This piece carries one motor of a racing quadcopter and breaks first in a crash. One design must fit all four corners.

Take the front left corner, from the frame's centre, X forward, Y left. The motor axis is 108.5 mm out, 39 degrees from X. The motor has M3 screws on 16 x 16 or 16 x 19 mm, its cross at 45 degrees to that line, and a 6 mm shaft clip.

The inner end is clamped between two flat plates, up to 6 mm apart. An M3 clamp screw passes at (20.5, 20.5), M3 board screws at (10, 10) and (15.25, 15.25). A 3 mm m6 dowel at (13, 4) stands 3 mm up from the lower plate. Neighbours mirror this piece about both axes. A strap needs x under 8, y over 12.9.

Loads are 12 N up at the motor and 50 N sideways. It must insulate and weigh under 12 g. 8,000 a year, cheaply.

A flat piece with no top or bottom fits all four corners: two lie turned over, so the screw and dowel holes have lead-ins on both faces.

Routed phenolic laminate insulates and is cheap, and the arm's length follows the sheet's stiffer direction. Thrust makes 12 × 79.7 = 956 N mm at the clamp screw. With 12.6 mm of width left beside the hole, 5 mm sheet sees 18 MPa. The arm's bending alone still lifts the motor about 2 mm, and 4 mm sheet would nearly double that.

The shank narrows to 10.5 mm between long hollow flanks, then opens into four lobes, one round each motor slot. The slots run from radius 8 to 9.5 mm and so take both patterns.

A sideways knock goes into screw and dowel, 18.1 mm apart, as about 220 N on the dowel. Their holes are therefore close, 3.05 mm and 3 mm H7. The root is mitred 0.05 mm short of each axis, and notched to clear the strap.

The part in CadQuery (millimetres):

```python
"""Arm. Serves all four corners: front right and rear left it lies turned over. Origin at the frame's centre, the motor along +X, as the fibres."""

import math
import cadquery as cq

ARM_T = 5
M3_HOLE = 3.2  # ISO 273, fine
LEAD_IN = 0.3  # on the holes that the dowel and the clamp screw must find
MOTOR_DIAGONAL = 217
MOTOR_ANGLE = 39  # of the diagonals, from the long axis
POST_PITCH = 41
STACK_PITCHES = (30.5, 20)  # the two standard flight controller patterns, M3
MOTOR_BORE = 7
MOTOR_PITCHES = (16, 19)  # the 16 x 19 M3 cross of 22xx and 23xx motors
LOBE_AT, LOBE_R = 9, 4.2  # from the motor's axis
LOBE_NOTCH_R = 5
SHOULDER_R = 15
OUTER_FLANK_R, OUTER_WAIST_AT, OUTER_WAIST = 230, 67, 6.8  # the flank that looks sideways; its waist along and off the diagonal
INNER_FLANK_R, INNER_WAIST_AT, INNER_WAIST = 170, 56, 3.5  # the flank that looks fore or aft
ROOT_END = 8  # from the frame's centre
MITRE_GAP = 0.1  # between the roots of neighbouring arms, which back each other under a hard blow
ARM_SCREW_HOLE = 3.05  # close on the M3 shank; with the dowel it clocks the arm
STRAP_WAY_PLAY, STRAP_WAY_R = 0.5, 1.5  # the root is cut back over the battery strap's slot
DOWEL_X, DOWEL_Y = 13, 4  # 18 from the arm's screw
DOWEL_HOLE = 3  # reamed H7 in the arm, a push fit
BATTERY_SLOT_L = 16  # for a 15 mm battery strap
STRAP_SLOT_W = 2.2
STRAP_SLOT_PITCH = 28
POST_XY = POST_PITCH / 2
REACH = MOTOR_DIAGONAL / 2


def right_of(span):
    """The unit vector that points to the right of that span."""
    return cq.Vector(span.y, -span.x).normalized()


def hollow(a, b, radius):
    """The concave arc of that radius that blends arc a into arc b. An arc is (x, y, r), with r negative if it is concave."""
    start, span = cq.Vector(a[:2]), cq.Vector(b[:2]) - cq.Vector(a[:2])
    to_a, to_b = a[2] + radius, b[2] + radius
    along = (to_a**2 - to_b**2 + span.Length**2) / (2 * span.Length)
    aside = math.copysign(math.sqrt(to_a**2 - along**2), to_a * to_b)
    centre = start + span.normalized() * along + right_of(span) * aside
    return centre.x, centre.y, -radius


def tangent_outline(arcs):
    """The outline along a counter-clockwise chain of arcs; those that don't touch are joined by their common tangent."""
    ends = []
    for a, b in zip(arcs, arcs[1:] + arcs[:1]):
        span = cq.Vector(b[:2]) - cq.Vector(a[:2])
        lean = round((a[2] - b[2]) / span.Length, 9)
        outward = span.normalized() * lean + right_of(span) * math.sqrt(1 - lean**2)
        ends.append((cq.Vector(a[:2]) + outward * a[2], cq.Vector(b[:2]) + outward * b[2]))
    first = ends[-1][1]
    outline = cq.Workplane("XY").moveTo(first.x, first.y)
    for (x, y, r), (_, arrive), (leave, onward) in zip(arcs, ends[-1:] + ends, ends):
        middle = cq.Vector(x, y) + right_of(leave - arrive) * r
        outline = outline.threePointArc(middle, leave)
        if (onward - leave).Length > 0.001:
            outline = outline.lineTo(onward.x, onward.y)
    return outline.close()


def arm_quarter():
    """The quarter of the frame that the front left arm may fill: a flat to each neighbour, and a way for the battery strap."""
    mitre = MITRE_GAP / 2
    corner = ROOT_END * math.sqrt(2) - mitre
    way_x, way_y = BATTERY_SLOT_L / 2 + STRAP_WAY_PLAY, (STRAP_SLOT_PITCH - STRAP_SLOT_W) / 2
    return (
        cq.Workplane("XY")
        .polyline([(corner, mitre), (MOTOR_DIAGONAL, mitre), (way_x, MOTOR_DIAGONAL), (way_x, way_y), (mitre, way_y), (mitre, corner)])
        .close()
        .extrude(ARM_T)
        .edges(cq.selectors.NearestToPointSelector((way_x, way_y, ARM_T / 2)))
        .fillet(STRAP_WAY_R)
    )


offset = LOBE_AT * math.cos(math.radians(45))
lobes = [(REACH + x * offset, y * offset, LOBE_R) for x, y in ((-1, -1), (1, -1), (1, 1), (-1, 1))]
notches = [hollow(a, b, LOBE_NOTCH_R) for a, b in zip(lobes, lobes[1:])]
inner = (INNER_WAIST_AT, -INNER_WAIST - INNER_FLANK_R, -INNER_FLANK_R)
outer = (OUTER_WAIST_AT, OUTER_WAIST + OUTER_FLANK_R, -OUTER_FLANK_R)
run_out = (-REACH, 0, REACH / 2)  # carries both flanks on past the root
blank = tangent_outline([
    inner, hollow(inner, lobes[0], SHOULDER_R),
    lobes[0], notches[0], lobes[1], notches[1], lobes[2], notches[2], lobes[3],
    hollow(lobes[3], outer, SHOULDER_R), outer, run_out]).extrude(ARM_T)

# the quarter, with the holes that are placed in the frame
quarter = (
    arm_quarter()
    .faces(">Z").workplane(origin=(0, 0, 0))
    .pushPoints([(POST_XY, POST_XY)]).hole(ARM_SCREW_HOLE)
    .pushPoints([(DOWEL_X, DOWEL_Y)]).hole(DOWEL_HOLE)
    .edges("%CIRCLE").filter(lambda edge: edge.IsClosed()).chamfer(LEAD_IN)
    .pushPoints([(pitch / 2, pitch / 2) for pitch in STACK_PITCHES]).hole(M3_HOLE)
)

arm = blank.intersect(quarter.rotate((0, 0, 0), (0, 0, 1), -MOTOR_ANGLE))
arm = (
    arm.center(REACH, 0)
    .circle(MOTOR_BORE / 2)
    .cutBlind(ARM_T)
    .polarArray(sum(MOTOR_PITCHES) / 4, 45, 360, 4)
    .slot2D((max(MOTOR_PITCHES) - min(MOTOR_PITCHES)) / 2 + M3_HOLE, M3_HOLE)
    .cutBlind(ARM_T)
)

result = arm
```
